Inside a wall enclosure on a moving scanner frame, 3.2 kg of rail-mounted electrical units need a base that can be wired on the bench and then fitted from the front. Demand: 25 a year.

Datum: the middle of the four bosses that carry it. Across, plus is to the left as seen from the door.

- Bosses: M5 threads, ±180 mm across and ±130 mm up.
- The door opening spans −225 to +235 mm across and −160 to +200 mm up. A fan takes the space beyond +212 mm.
- Two cable openings of 44 mm come through the back wall, 182 mm above the datum, and must stay free.
- Two 330 mm DIN rails sit 60 mm below and 80 mm above the datum. Each has M4 screws at ±155 mm.
- An M5 earth stud goes at +175 across, 5 mm up, and must connect to the bare metal.
- Acceleration is gentle, about 1 m/s²; an emergency stop, from 250 mm/s within 10 mm, makes it about 3 m/s².

Earthing decides the material: galvanised DX51D needs no paint, so the stud and the rails touch conducting metal and the panel still does not rust. It is one flat laser-cut sheet.

At 390 × 300 mm it passes the door opening and stays 17 mm from the fan. Its top edge is 150 mm above the datum, 10 mm below the cable openings.

A 2 mm sheet is thick enough to grip press-in fasteners, so the backs need no spanner: four 5.4 mm holes take M4 clinch nuts for the rails, and one 5 mm hole takes the earth stud. With 3.2 kg spread over four bosses, strength is no question.

The fixing holes are 5.8 mm for M5, enough play for the bosses' positions. Corners have a 4 mm radius so that they do not cut hands or wires.

The model, in CadQuery:

```python
"""Mounting panel."""

from itertools import product as grid
import cadquery as cq

CLINCH_HOLE = 5.4


def pair(half, middle=0):
    return (middle - half, middle + half)


PANEL_L, PANEL_H, PANEL_T = 390, 300, 2
PANEL_AT = (1070, 1130)  # x and z of the panel's centre in the product
PANEL_SCREWS = list(grid((890, 1250), (1000, 1260)))
DIN_ROWS = (1070, 1210)
DIN_HOLES = list(grid(pair(155, 1070), DIN_ROWS))
EARTH_D = 5
EARTH_POINT = (1245, 1135)


def seen_from(origin, places):
    """Places of the product in the coordinates of the piece that stands at origin."""
    return [(x - origin[0], z - origin[1]) for x, z in places]


result = (
    cq.Workplane("XZ")
    .rect(PANEL_L, PANEL_H)
    .extrude(-PANEL_T)
    .edges("|Y")
    .fillet(4)
    .copyWorkplane(cq.Workplane("XZ"))
    .pushPoints(seen_from(PANEL_AT, PANEL_SCREWS))
    .hole(5.8)
    .pushPoints(seen_from(PANEL_AT, DIN_HOLES))
    .hole(CLINCH_HOLE)
    .pushPoints(seen_from(PANEL_AT, [EARTH_POINT]))
    .hole(EARTH_D)
)
```
